Please design the right half of a pool cleaner's cover and carrying handle. 30,000 a year.

Datum: the floor point under the cleaner's centre; x right, y forward, z up. The water tube's axis starts at z = 50 and climbs forward at 44°. Station s runs up it; n is square to it, upward.

- Chamber: 78 mm across at s = 22.5, 69 at 160, 54 from 178.
- Collar: 68 mm, 68.6 at its foot, s = 205 to 232.
- Screw bosses, 8 mm, for 3.5 × 13 screws: ends at x = 14 for (s, n) = (185, ±41) and (5, 48); x = 38 for (197, 0).
- Left half: meets at x = 0, with 4.1 mm sockets at (62, 89) and (158, −59).
- Skirt: domed oval, 160 × 184 mm, centred at y = −16, flat top at z = 48.

Fingers must pass between handle and chamber. Trap a foam float high in the handle. The inside floods and must vent. Carrying load: 25 N. Stay below s = 238. Sun and chlorine.

The shell is a cover and a handle, not a pressure part, so a 2.5 mm wall is enough. ASA stands the sun, and injection moulding suits a shape that opens straight across the seam.

The handle is a closed ring round the chamber. Its window is an oval of about 144 × 110 mm, with its top squared off at 63 mm above the axis over a length of 100 mm. A plain oval would leave 19 mm for fingers above the chamber, but only in the middle: 40 mm to either side, at the edges of a hand, 8 to 11 mm would be left, and four fingers wouldn't pass. The squared top leaves 27 mm in the middle and 25 to 28 mm at the hand's edges, so four fingers up to 22 mm thick pass. A higher handle would make room too, but would lift the crown above the notch that lets the air out. A bevel along the crest blunts the edge for the hand. Eight dimples run down the flank of the ridge.

Each screw sits in a deep well with a 2.5 mm floor, so 10.5 mm of its thread reaches the boss. The well's inner end fits 1.5 mm over the boss and locates the shell. The 25 N carrying load is about 6 N a screw. Two dowels cross the seam into the other half's sockets.

Two ribs inside the ring stop the float from sliding round it. The squared window makes the float thinner, so the ribs stand well apart, at (s, n) = (174, 50) and (48, 54), and leave room for about 180 cm³ of foam. The left half's designer is asked for the same window and ribs, and the float's designer for a float that reaches from rib to rib, with its underside 66 mm above the axis over the squared top. The lower edge ends in three tabs, 0.6 mm clear of the skirt, with a 2.4 mm gap between them for water; the screws alone carry the shell. A notch at the crown, beside the collar, lets the air out.

The part in CadQuery (millimetres):

```python
"""Right shell."""

import math
import cadquery as cq

LEAN, AXIS_Z = 44, 50
AXIS = cq.Location((0, 0, AXIS_Z), (1, 0, 0), LEAN - 90)
WALL, DRAFT, PLAY = 2.5, 1, 0.3
SEAM = 0.2
RING_S = 109
WINDOW, CREST, RING = (72, 55), (88, 75), (106, 88)  # half axes of the handle ring, along and across the pipe
RING_ROWS = [  # every 30 degrees from the neck over the top: half width, size against the plain oval
    (47, 1), (50, 1), (48, 1), (47, 1), (48, 1), (50, 1), (48, 1), (40, 0.95), (30, 0.94), (26, 0.99), (30, 1.04), (40, 1.02)]
FLANK = [(1, 0), (0.975, 0.37), (0.89, 0.72), (0.6, 0.98)]  # out from the crest and up from the seam, in parts of 1
RING_SECTIONS, RING_START = 36, 270
FINGERS = (100, 63, 14)  # the window's squared top, for four fingers: length, height over the pipe's axis, corner radius
SPINE_CENTRE, SPINE_R, SPINE_ARC, SPINE_END = (0, 128, 27), 208.5, 100, 230
GATE_Z = SPINE_CENTRE[2] + SPINE_R - 0.2  # a small land on top of the ridge, where the gate is cut off
SPINE_SECTION = [(0, 0), (20, 3), (29, 22), (31, 85)]  # half width, depth under the ridge
SPINE_ROOM = [(0, 2.6), (18, 5.3), (26.5, 24), (28.5, 85)]
FLARE_ROWS = [  # height, rear, front, half width
    (44, -88, 60, 56), (48, -83, 56, 51), (52, -79.5, 52, 46.5), (57, -76.5, 48, 42.5), (63, -73, 44, 38.5),
    (70, -68, 40, 34.5), (78, -62, 36, 30.5), (87, -54, 32, 26), (96, -46, 28, 22)]
NECK_R, NECK_FROM, NECK_TO, COLLAR_FROM = 34, 198, 232, 205
VENT, VENT_FROM = (8, 4), 219  # half width and height of the slot at the crown, which lets the air out
BLEND = 5
DIMPLES, DIMPLE_FROM, DIMPLE_STEP, DIMPLE_AT, DIMPLE_SIZE = 8, 18, 9.5, (15.7, -5.4), (12, 34)
DECK_Z, DRAIN_GAP, RIM_FRONT = 48, 2.4, 59
TABS_Y, TAB_W = (-64, -8, 24), 12
CLEAR_D = 4
LUG_D = 8
LUG_X = 14
NECK_LUG_X = 38
SOCKET = 1.5
TOP_SCREWS, NECK_SCREW, LOW_SCREW = [(185, 41), (185, -41)], (197, 0), (5, 48)  # s, n
WELL_D, SLOT_L, WELL_WALL = 7.8, 20, 1.8
DOWELS, DOWEL_D, DOWEL_IN = [(62, 89), (158, -59)], 3.8, 5  # s, n
RIB = 1.5
FLOAT_FROM = 42  # degrees round the ring
FLOAT_TO = 134
SKIRT_Y = -16
SKIRT_OVAL = (80, 92)
SKIRT_ROWS = [(0, 29), (0.4, 32), (1.5, 35.5), (3.6, 39), (6.6, 42.3), (10.5, 45), (15, 47), (20, 48.6)]  # inset, height
SEAT_S = 20
CHAMBER_R, SHOULDER_R, SHOULDER_S, THROAT_S = 39, 34.5, 160, 178
THREAD_D = 54


def sin(degrees):
    return math.sin(math.radians(degrees))


def cos(degrees):
    return math.cos(math.radians(degrees))


def lean(height, degrees=DRAFT):
    """What a draft takes away over a height."""
    return height * math.tan(math.radians(degrees))


def spot(x, s, n):
    """A point of the product from its station, its height over the pipe's axis and its side."""
    return cq.Vector(x, s * cos(LEAN) - n * sin(LEAN), AXIS_Z + s * sin(LEAN) + n * cos(LEAN))


def across(x, s, n, way=1):
    """A plane that faces +x, with its own x up the pipe and its own y along n; with way -1 it faces -x."""
    return cq.Plane(spot(x, s, n), (0, cos(LEAN), sin(LEAN)), (way, 0, 0))


def right_of(x):
    """All the space to the right of x."""
    return cq.Workplane("YZ", origin=(x, 0, 0)).rect(800, 800).extrude(200)


def above(z):
    """All the space above a height."""
    return cq.Workplane("XY", origin=(0, 0, z)).rect(800, 800).extrude(200)


def turned(*points):
    """A solid of revolution about z from (radius, height) corners."""
    return cq.Workplane("XZ").polyline(points).close().revolve(360, (0, 0, 0), (0, 1, 0)).val()


def peg(plane, d, length, draft=DRAFT):
    """A round boss or core pin that stands on the plane and narrows by its draft."""
    return cq.Solid.makeCone(d / 2, d / 2 - lean(length, draft), length).moved(cq.Location(plane))


def block(plane, length, width, height, draft=DRAFT):
    """A rib or key that stands on the plane and narrows by its draft."""
    less = 2 * lean(height, draft)
    return (
        cq.Workplane(plane)
        .rect(length, width)
        .workplane(offset=height)
        .rect(length - less, width - less)
        .loft(ruled=True)
        .val()
    )


def ring_point(angle, edge=RING, inset=0, out=0, up=0):
    """A point of the handle ring: out of 1 from the crest to that edge, up of 1 from the seam to the crest."""
    k, t = divmod(angle * len(RING_ROWS) / 360, 1)
    shares = ((1 - t) ** 3, 3 * t ** 3 - 6 * t * t + 4, 3 * (1 - t) ** 3 - 6 * (1 - t) ** 2 + 4, t ** 3)
    half, size = (sum(share * RING_ROWS[(int(k) + i - 1) % len(RING_ROWS)][column] for i, share in enumerate(shares)) / 6 for column in (0, 1))
    along, over = (c * size + ((e - c) * size - math.copysign(inset, e - c)) * out for e, c in zip(edge, CREST))
    return spot((half - inset) * up, RING_S + along * cos(angle), over * sin(angle))


def arch_curve(p):
    """The cubic B-spline of nine poles with even knots, drawn through its points at the knots."""
    points = [
        p[0],
        p[1] * (1 / 4) + p[2] * (7 / 12) + p[3] * (1 / 6),
        *(p[k - 1] * (1 / 6) + p[k] * (2 / 3) + p[k + 1] * (1 / 6) for k in (3, 4, 5)),
        p[5] * (1 / 6) + p[6] * (7 / 12) + p[7] * (1 / 4),
        p[8],
    ]
    tangents = [(p[1] - p[0]) * 3, (p[8] - p[7]) * 3]
    return cq.Edge.makeSpline(points, tangents=tangents, parameters=[float(k) for k in range(7)], scale=False)


def handle_ring(inset):
    """A closed loft through arches that rise from the window's edge over the crest and fall to the outer seam."""
    arches = []
    for k in range(RING_SECTIONS):
        angle = RING_START + k * 360 / RING_SECTIONS
        inner, outer = ([ring_point(angle, edge, inset, *step) for step in FLANK] for edge in (WINDOW, RING))
        arch = arch_curve([*inner, ring_point(angle, inset=inset, up=1.01), *reversed(outer)])
        arches.append(cq.Wire.assembleEdges([arch, cq.Edge.makeLine(outer[0], inner[0])]))
    return cq.Solid.makeLoft([*arches, arches[0]])


def within_crest():
    return cq.Workplane(across(-5, RING_S, 0)).ellipse(*CREST).extrude(80)


def finger_slot(inset):
    """What squares off the top of the ring's window; it widens by its draft, then by a bevel along the crest."""
    length, high, radius = FINGERS
    sections = [
        cq.Sketch()
        .rect(length + 2 * more, high + 2 * more)
        .vertices()
        .fillet(radius + more)
        .moved(cq.Location((0, 0, rise)))
        for rise, more in ((0, inset), (48, inset + lean(48)), (60, inset + lean(48) + 12))
    ]
    return cq.Workplane(across(-5 - 0.4 * inset, RING_S, high / 2)).placeSketch(*sections).loft(ruled=True)


def spine(inset):
    points = [(x, depth - SPINE_R) for x, depth in (SPINE_ROOM if inset else SPINE_SECTION)]
    end = turned((0, SPINE_END - inset), (60, SPINE_END - inset - 8), (60, 300), (0, 300)).moved(AXIS)
    return (
        cq.Workplane("XY", origin=SPINE_CENTRE)
        .moveTo(*points[0])
        .bezier(points[1:], includeCurrent=True)
        .lineTo(0, points[-1][1])
        .close()
        .revolve(SPINE_ARC, (0, 0, 0), (-1, 0, 0))
        .cut(end)
        .cut(above(GATE_Z))
    )


def flare(inset):
    """The foot of the shell, which spreads from the spine and the ring onto the skirt."""
    sections = []
    for z, rear, front, half in FLARE_ROWS:
        rear, front, half = rear + 1.25 * inset, front - 1.25 * inset, half - 1.25 * inset
        widest = (rear + front) / 2 + 4
        points = [(0, rear), (0.62 * half, rear + 4), (1.08 * half, (rear + widest) / 2), (1.18 * half, widest),
                  (1.1 * half, (front + widest) / 2), (0.7 * half, front - 2), (0, front)]
        side = cq.Edge.makeBezier([cq.Vector(x, y, z) for x, y in points])
        sections.append(cq.Wire.assembleEdges([side, cq.Edge.makeLine(cq.Vector(0, front, z), cq.Vector(0, rear, z))]))
    return cq.Solid.makeLoft(sections)


def is_crease(edge):
    middle = edge.positionAt(0.5)
    return edge.geomType() == "BSPLINE" and middle.x > 12 and middle.z > max(DECK_Z + 3, middle.y)


def skin(inset=0):
    """The right half of the body as one solid; with an inset, the room inside it."""
    radius, end = NECK_R - BLEND + 1 - inset, NECK_TO - inset  # the blends run out on a stub, which the collar's hole takes away
    stub = turned((0, NECK_FROM), (radius, NECK_FROM), (radius, end - 0.4), (radius - 4, end), (0, end)).moved(AXIS)
    return (
        spine(inset)
        .union(flare(inset))
        .cut(within_crest())
        .union(handle_ring(inset))
        .union(cq.Workplane(obj=stub).intersect(right_of(0)))
        .edges()
        .filter(is_crease)
        .fillet(BLEND + inset)
        .cut(finger_slot(inset))
    )


def dimples(wall=0):
    """Finger dimples down the flank of the spine; with a wall, the swellings behind them."""
    x, depth = DIMPLE_AT
    wide, high = (half + wall for half in DIMPLE_SIZE)
    dimple = (
        cq.Workplane("XZ")
        .moveTo(0, -high)
        .ellipseArc(wide, high, -90, 90)
        .close()
        .revolve(360, (0, 0, 0), (0, 1, 0))
        .val()
    )
    return [
        dimple.moved(cq.Location(SPINE_CENTRE, (1, 0, 0), -DIMPLE_FROM - k * DIMPLE_STEP) * cq.Location((x, -SPINE_R + depth, 0)))
        for k in range(DIMPLES)
    ]


def wells():
    """For each screw of a shell: its place, where the lug ends, and the length of its well."""
    return [*((*at, LUG_X, WELL_D) for at in (*TOP_SCREWS, LOW_SCREW)), (*NECK_SCREW, NECK_LUG_X, SLOT_L)]


def well(s, n, x, length, wall=0):
    """A screw's well from x outward; with a wall, the boss round it."""
    if length == WELL_D:
        return peg(across(x, s, n), WELL_D + 2 * wall, 55 - x, -0.75)
    more = lean(55 - x, 0.75)
    return (
        cq.Workplane(across(x, s, n))
        .ellipse(WELL_D / 2 + wall, length / 2 + wall)
        .workplane(offset=55 - x)
        .ellipse(WELL_D / 2 + wall + more, length / 2 + wall + more)
        .loft(ruled=True)
        .val()
    )


def shell_hollows():
    """What the cavity's steel leaves in a shell: dimples, wells and screw holes."""
    holes = [peg(across(x + WALL + 1, s, n, -1), CLEAR_D + 0.1, WALL + 1) for s, n, x, _ in wells()]
    return [*dimples(), *(well(s, n, x + WALL, length) for s, n, x, length in wells()), *holes]


def shell_openings():
    """Where chamber and collar pass through a shell, the vent, and the rim, whose three tabs end just above the skirt."""
    gap, throat = PLAY + 0.1, THREAD_D / 2
    passage = turned((0, SEAT_S - 1), (CHAMBER_R + gap, SEAT_S - 1), (SHOULDER_R + gap, SHOULDER_S), (SHOULDER_R - 1.5, SHOULDER_S + 10),
                     (throat + 1, THROAT_S + 1), (throat + gap, THROAT_S + 8), (0, THROAT_S + 8))
    hole = NECK_R + 2 * PLAY
    vent = cq.Workplane("XY", origin=(0, -NECK_R, VENT_FROM)).ellipse(*VENT).extrude(NECK_TO - VENT_FROM)
    neck = cq.Workplane(
        obj=turned((0, COLLAR_FROM - 3), (hole, COLLAR_FROM - 2), (hole, NECK_TO + 4), (0, NECK_TO + 5))
    ).union(vent)
    rims = []
    for x in (-1, 60):
        less = lean(x - 50, 0.6)
        top, tab = DECK_Z + DRAIN_GAP - less, DECK_Z - less
        corners = [(-100, 10), (-100, top)]
        for y in TABS_Y:
            corners += [(y - TAB_W / 2 - 1 - less, top), (y - TAB_W / 2 - less, tab), (y + TAB_W / 2 + less, tab), (y + TAB_W / 2 + 1 + less, top)]
        corners += [(RIM_FRONT - less, tab + 1), (RIM_FRONT - less, 10)]
        rims.append(cq.Wire.makePolygon([cq.Vector(x, y, z) for y, z in corners], close=True))
    return [passage.moved(AXIS), neck.val().moved(AXIS), cq.Solid.makeLoft(rims, True), skirt_dome(-2 * PLAY)]


def ring_spot(angle):
    return RING_S + CREST[0] * cos(angle), CREST[1] * sin(angle)


def shell_fittings(pins):
    """What stands inside a shell: the backs of the dimples, screw bosses, stops for the float, and dowels or their sockets"""
    parts = dimples(WALL - 0.6)
    for s, n, x, length in wells():
        parts.append(well(s, n, x - SOCKET, length, WELL_WALL).cut(peg(across(x - SOCKET - 1, s, n), LUG_D + 2 * PLAY, SOCKET + 1)))
    for angle, way in ((FLOAT_FROM, -1), (FLOAT_TO, 1)):
        stop = across(0, *ring_spot(angle)).rotated((0, 0, angle))
        foot = stop.toWorldCoords((0, way * (RIB / 2 + 0.2), 50))
        parts.append(block(cq.Plane(foot, stop.xDir, (-1, 0, 0)), 44, RIB + 0.3, 24, 0.6))
    for s, n in DOWELS:
        if pins:
            parts.append(peg(across(-DOWEL_IN, s, n), DOWEL_D - 0.2, 40, -0.6))
        else:
            parts.append(peg(across(SEAM + 0.3, s, n), DOWEL_D + 3, 40, -0.6).cut(peg(across(0, s, n), DOWEL_D + 0.3, 41, 0.6)))
    return parts


def dowels():
    """The ends of the right shell's two dowels, which reach across the seam"""
    return [peg(across(-DOWEL_IN, s, n), DOWEL_D - 0.2, DOWEL_IN + SEAM, -0.6) for s, n in DOWELS]


def shell_room(pins):
    return cq.Workplane(obj=skin(WALL).val().cut(*shell_fittings(pins)).clean())


def skirt_dome(inset):
    ovals = []
    for step, z in SKIRT_ROWS:
        wide, long = (half - step - inset * (1 - step / 30) for half in SKIRT_OVAL)
        centre = cq.Vector(0, SKIRT_Y, z - inset * (0.15 + step / 24))
        ovals.append(cq.Wire.makeEllipse(wide, long, centre, cq.Vector(0, 0, 1), cq.Vector(1, 0, 0)))
    return cq.Workplane(obj=cq.Solid.makeLoft(ovals)).cut(above(DECK_Z - inset)).val()


pins = True

shell = skin().cut(shell_room(pins)).intersect(right_of(SEAM))
shell = cq.Workplane(obj=shell.val().cut(*shell_hollows()).clean())
shell = cq.Workplane(obj=shell.val().cut(*shell_openings()).clean())
if pins:
    for dowel in dowels():
        shell = shell.union(dowel)

result = shell
```
